In a walking toy, this lever carries the right leg and passes its ±12° swing to the arm and to a rocker. Datum: the hip axis, and x outward from the robot's middle.

- Torso bearing: 9.8 mm bore, x 20.5 to 24.3.
- A 5 mm steel pin on the axis, shared with the left leg, ends at x 20.
- Leg: begins at x 25, with a 7.1 mm square socket to x 29.5. A 2.6 mm screw comes in from outside.
- Arm pin: 4 mm, 14.4 mm behind and 22.5 mm above the axis, crossing x 15.8 to 18.
- Rocker slot: 3.8 mm high, 18.6 mm behind the axis at x 16.9.
- Torso stop: a face 24.5 mm behind the axis, 20 to 30 mm above it.

Abuse: 0.45 N m from the leg, either way. The stop takes it one way, the rocker the other, as 24 N. 200,000 a year, greased.

One piece has to be shaft, crank and coupling at once. Injection moulded acetal does this: it slides in the bearing and on both followers, and is tough enough to take a leg's twist.

- A 9.65 mm journal runs in the torso. Inward, a sleeve of up to 8.8 mm holds the steel pin in a tapered bore, so the leg can hardly lean.
- A 7 mm square drives the leg. The twist gives about 450 / (0.208 x 7³) = 6 MPa. The screw's pilot runs down its middle.
- A plate 2.2 mm thick rises behind the axis. Its 4.2 mm slot is 12.7 mm long, because the arm pin slides as both parts turn. The plate's rear edge meets the stop at 12°.
- A tapered arm ends in a 3.6 mm ball for the rocker. With 24 N on the ball, the arm's worst section sees 24 x 3.7 / (2.2 x 3.5² / 6) = 20 MPa, against a yield of about 60 MPa.

The part in FreeCAD (millimetres):

```python
"""Right hip lever, in the robot's axes: x to its left, y to its back, z up from the floor. The hip axis is at y -14.4, z 68, and this lever lies at negative x."""

import math
import FreeCAD as App
import Part
from FreeCAD import Vector

WALL = 1.5
DRAFT = 0.7
PLAY = 0.2
WIDE_PILOT = 2.05
LEAD = 0.3  # chamfer that leads a peg or shaft in
HIP_Y = -14.4
HIP_Z = 68
LEG_X = 31
HIP_PAD = 20.5
HIP_JOURNAL = 9.6
HIP_SQUARE = 7
HIP_AXLE, HIP_SLEEVE = (5, 40), 8.8  # a steel pin through both hip levers keeps the legs upright
LEVER_X = (15.8, 18)
ARM_PIN = 4
KNOB = 3.6
FORK_W, FORK_TOP, FORK_R = 4.6, 100.3, 4.2  # the hip lever round its slot
HIP_LEVER = [(-20.6, 59.2, 5.5), (-1.5, 66.3, 2), (-1.5, 76, 6), (FORK_W, 83, 4), (FORK_W, FORK_TOP, FORK_R), (-FORK_W, FORK_TOP, FORK_R), (-FORK_W, 86, 6),
             (-11.4, 74.3, 3), (-20.6, 74.3, 5.5)]
ROCKER_Y = (3, 5.4)


def rect(a0, a1, b0, b1, r=0):
    return [(a0, b0, r), (a1, b0, r), (a1, b1, r), (a0, b1, r)]


def outline(corners, x):
    """The wire across the x axis at x, through rounded (y, z, radius) corners."""
    points = [Vector(x, c[0], c[1]) for c in corners]
    arcs = []
    for k, (point, corner) in enumerate(zip(points, corners)):
        come = (point - points[k - 1]).normalize()
        go = (points[(k + 1) % len(points)] - point).normalize()
        half = come.getAngle(go) / 2
        r = corner[2] if corner[2:] else 0
        reach, crest = r * math.tan(half), (go - come).normalize() * (r / math.cos(half) - r)
        arcs.append((r, point - come * reach, point + crest, point + go * reach))
    edges = []
    for (r, start, middle, end), after in zip(arcs, arcs[1:] + arcs[:1]):
        if r:
            edges.append(Part.Arc(start, middle, end).toShape())
        edges.append(Part.LineSegment(end, after[1]).toShape())
    return Part.Wire(edges)


def prism(corners, x0, x1):
    """The outline drawn from x0 to x1."""
    return Part.Face(outline(corners, x0)).extrude(Vector(x1 - x0, 0, 0))


def peg(x0, x1, d, draft=DRAFT):
    """A round peg or core on the hip axis from x0 to x1, narrowing by the draft."""
    base, way, length = Vector(x0, HIP_Y, HIP_Z), Vector(x1 - x0, 0, 0), abs(x1 - x0)
    if draft:
        return Part.makeCone(d / 2, d / 2 - length * math.tan(math.radians(draft)), length, base, way)
    return Part.makeCylinder(d / 2, length, base, way)


def led(x0, x1, d, lead=LEAD):
    """A peg from x0 to its chamfered tip at x1; with a negative lead, a hole from x0 to its countersunk mouth."""
    way = Vector(math.copysign(1, x1 - x0), 0, 0)
    tip = Vector(x1, HIP_Y, HIP_Z) - way * abs(lead)
    return peg(x0, tip.x, d, 0).fuse(Part.makeCone(d / 2, d / 2 - lead, abs(lead), tip, way))


HIP_END = LEG_X - WALL  # end of the square that drives the leg
LEG_FACE = 25


def hip_square(grow=0):
    half = HIP_SQUARE / 2 + grow
    return rect(HIP_Y - half, HIP_Y + half, HIP_Z - half, HIP_Z + half, 1.6 + grow)


def square_peg(x0, x1, grow=0, draft=DRAFT):
    """The hip square drawn from x0 to x1, narrowing by the draft."""
    shrink = abs(x1 - x0) * math.tan(math.radians(draft))
    return Part.makeLoft([outline(hip_square(grow), x0), outline(hip_square(grow - shrink), x1)], True, True)


def make_left_hip_lever():
    """Its journal turns in the torso and its sleeve on the axle; its square carries the leg, its slot swings the arm and its knob rides in the rocker."""
    middle, knob_y = sum(LEVER_X) / 2, sum(ROCKER_Y) / 2
    slot, floor = ARM_PIN + PLAY, HIP_AXLE[1] / 2 + 0.2
    lever = prism(HIP_LEVER, *LEVER_X)
    lever = lever.cut(prism(rect(-slot / 2, slot / 2, 85.2, FORK_TOP - 2.4, 1.7), *LEVER_X))
    lever = lever.multiFuse([
        peg(LEVER_X[0], PLAY, HIP_SLEEVE),
        peg(LEVER_X[1], HIP_PAD - 0.35, HIP_JOURNAL + 2.2, 0),
        peg(HIP_PAD - 0.35, LEG_FACE, HIP_JOURNAL + 0.05),
        square_peg(LEG_FACE, HIP_END - 0.5),
        square_peg(HIP_END - 0.5, HIP_END, -0.05, 45),
        prism([(y, HIP_Z + z) for y, z in ((-7, -3), (2.4, -1.3), (knob_y, -1.3), (knob_y, 1.3), (2.4, 1.3), (-3, 3))], *LEVER_X),
        Part.makeSphere(KNOB / 2, Vector(middle, knob_y, HIP_Z)),
    ]).removeSplitter()
    for hole in (peg(floor, PLAY, HIP_AXLE[0] + 0.04, -0.55), led(1, PLAY, HIP_AXLE[0], -0.6), led(floor, HIP_END, WIDE_PILOT, -LEAD)):
        lever = lever.cut(hole)
    return lever.removeSplitter()


part = make_left_hip_lever()

result = part.mirror(Vector(0, 0, 0), Vector(1, 0, 0))
Part.show(result)
```
